Someone working on the switch in a panelboard must not reach past it to the feeder terminals, which stay live at 480 V. Design the screen between the two; one a panel, 1,000 a year.

It stands against the switch side of a sheet-steel tray wall. Heights are from the tray's underside, x from the panel's centre line, in mm. The wall runs from x -154 to 216 and is 62 high. An insulating sheet covers its far side up to 22. A removable cover plate closes the space above, with its underside at 165.

The wall has two 4 mm holes at x -109 and 162, height 41. Push-in rivets go through them from the far side and already hold another guard there, which shuts in the terminals together with its own screwed cover; they can take your part too. A cable fitting, 13 across, pokes through at x -138.4, height 40.4.

Nothing leans on the screen. It must not feed a flame.

The guard behind keeps hands off the terminals. The screen only adds insulation and marks where the live side begins, so a flat sheet is enough: 0.8 mm flame-retardant polypropylene, cut on a steel-rule die. The tool is cheap, and the sheet needs no folding.

It covers the wall's full width, x -154 to 216, and reaches from 22 to 164 mm. The lower edge starts level with the insulating sheet on the wall's other side. The upper edge stops 1 mm under the cover plate, so it neither holds the plate off nor leaves room for a finger.

Two 4 mm holes share the guard's rivets, so the screen needs no fixings of its own. A 15 mm hole clears the 13 mm cable fitting. The top corners are cut off, 18 mm wide and 40 high. A finger could pass there, and the guard behind has to stop it.

Above the wall, 102 mm of thin sheet stands free and will flex if pushed. With a modulus of 1,500 N/mm² and a section of 370 x 0.8³ / 12 = 15.8 mm⁴, a push of only 1 N along the top edge moves it 102³ / (3 x 1,500 x 15.8) = 15 mm. So the screen can't hold back a hand by itself: the guard behind and its cover must be in place whenever someone works on the switch while the feeder is live.

CAD program (CadQuery, mm):

```python
"""Lug barrier. Stands on the tray's far wall, before the main lugs. Origin: on that wall, level with the tray's underside."""

import cadquery as cq

TAB_Z = 125
POST_TOP = 290
SHROUD_X = (-96, 149)
SHROUD_RIVET_OUT = 13
SHROUD_RIVET_Z = 166
BASE_H = 30
NEUTRAL_POST_AT = (-153, 568)
NEUTRAL_TAP_AT = (-124, NEUTRAL_POST_AT[1])
NEUTRAL_TAP_D = 6
TRAY_T = 2
TRAY_TOP = TAB_Z + TRAY_T
TRAY_WALL_X = (-154, 216)
LEAD_BUSHING = dict(hole=12, flats=10.8, head=15, proud=6.4, length=16, cord=6)
CASE_LUG = dict(stud=5, palm=11, t=2, neck=8, drop=0, taper=5, barrel=9, d=6.8, bore=3.8)
RETURN_LUG = {**CASE_LUG, "stud": NEUTRAL_TAP_D, "neck": 11, "drop": 2}
NEUTRAL_LINK_T = 5
LINER_T = 0.8
LUG_BARRIER_TOP = POST_TOP - 1
LINER_FAR_H = 22
LUG_BARRIER_CORNER = (18, 40)  # its top corners are cut off: wide, high
PUSH_RIVET_HOLE = 4
SHROUD_RIVETS = [(x + s * SHROUD_RIVET_OUT, SHROUD_RIVET_Z) for s, x in zip((-1, 1), SHROUD_X)]  # x, z; they hold the lug barrier too
NEUTRAL_LINK_TOP = TRAY_TOP + BASE_H + NEUTRAL_LINK_T
JUMPER_ENTRY = (NEUTRAL_TAP_AT[0] - RETURN_LUG["neck"] - RETURN_LUG["d"] / 2, NEUTRAL_LINK_TOP + CASE_LUG["d"] / 2)  # x, z in the tray's far wall


(left, right), (wide, high) = TRAY_WALL_X, LUG_BARRIER_CORNER
low, top = TAB_Z + LINER_FAR_H, LUG_BARRIER_TOP
barrier = (
    cq.Workplane("XZ", origin=(0, 0, -TAB_Z))
    .polyline([(left, low), (right, low), (right, top - high), (right - wide, top), (left + wide, top), (left, top - high)])
    .close()
    .pushPoints(SHROUD_RIVETS)
    .circle(PUSH_RIVET_HOLE / 2)
    .pushPoints([JUMPER_ENTRY])
    .circle(LEAD_BUSHING["head"] / 2)
    .extrude(LINER_T)
)

result = barrier
```
